Three drives in a robot share one worm, fifteen pieces a year, which must turn bronze wheels of module 1 and hold them still when the motor is off. One wheel has 53 teeth at 35.5 mm centres, the other 31 teeth at 24.5 mm, both 8 mm wide with 20° flanks; the thrust along the worm reaches 77 N, in grease. Measured along the axis from the point of mesh, the motor's face lies 26.5 mm back in two drives and 20.5 mm in the third, with a pilot 2 mm high, and its 5 mm shaft, flatted to 2 mm from the centre, is 24 mm long.

Both centre distances leave the same pitch radius: 35.5 - 26.5 = 9 mm and 24.5 - 15.5 = 9 mm. So one worm of 18 mm pitch diameter fits all three drives.

It must lock, so it has a single start. The lead angle is atan(1/18) = 3.2°, well below the friction angle of greased steel on bronze. The price is efficiency, about 30%.

It is turned from C45, harder than the wheel, with the thread cut on the lathe. The threaded part is 13 mm long, four turns, and 20 mm across.

A 13 mm hub runs back to 17.5 mm from the mesh, 1 mm short of the nearer motor's pilot. It has a 4 mm wall, enough thread for an M3 set screw on the shaft's flat, 13 mm back. In two drives the shaft ends 2.5 mm before the mesh, so the long hub is what holds the worm true.

CAD program (CadQuery, mm):

```python
"""Worm. One start, right hand. z = 0 where it meets the wheel; the motor is at -z."""

import math
import cadquery as cq

LEAD_IN = 0.3
MODULE, PRESSURE_ANGLE, BACKLASH = 1, 20, 0.12
WORM_PITCH_D, WORM_HUB_D, WORM_THREAD, WORM_ENDS, WORM_SCREW = 18, 13, 6.5, (-17.5, 12), -13
WORM_TIP, WORM_ROOT = WORM_PITCH_D / 2 + MODULE, WORM_PITCH_D / 2 - 1.25 * MODULE
LEAD = math.pi * MODULE
MOTOR_SHAFT = 5


def tan(degrees):
    return math.tan(math.radians(degrees))


def half_section(*corners):
    """Half of a round piece's section, from (radius, z) corners."""
    return cq.Workplane("XZ").polyline(corners).close()


def worm_gap(r):
    """Half the width of the worm's groove at a radius."""
    return (LEAD + BACKLASH) / 4 + (r - WORM_PITCH_D / 2) * tan(PRESSURE_ANGLE)


hub, (low, high), bore = WORM_HUB_D / 2, WORM_ENDS, MOTOR_SHAFT / 2
over = WORM_TIP + 0.2

worm = half_section(
    (bore + LEAD_IN, low), (hub, low), (hub, -WORM_THREAD), (WORM_TIP, -WORM_THREAD), (WORM_TIP, WORM_THREAD), (hub, WORM_THREAD),
    (hub, high - LEAD_IN), (hub - LEAD_IN, high), (bore, high), (bore, low + LEAD_IN),
).revolve(360, (0, 0, 0), (0, 1, 0))

turn = half_section(
    (WORM_ROOT, -worm_gap(WORM_ROOT)), (over, -worm_gap(over)), (over, worm_gap(over)), (WORM_ROOT, worm_gap(WORM_ROOT)),
).sweep(cq.Wire.makeHelix(LEAD, LEAD, WORM_PITCH_D / 2), isFrenet=True)
for k in range(-3, 3):
    worm = worm.cut(turn.translate((0, 0, k * LEAD)))

screw = cq.Workplane("YZ", origin=(-hub, 0, WORM_SCREW)).circle(3 / 2).extrude(hub - bore + 1)
worm = worm.cut(screw)

result = worm
```
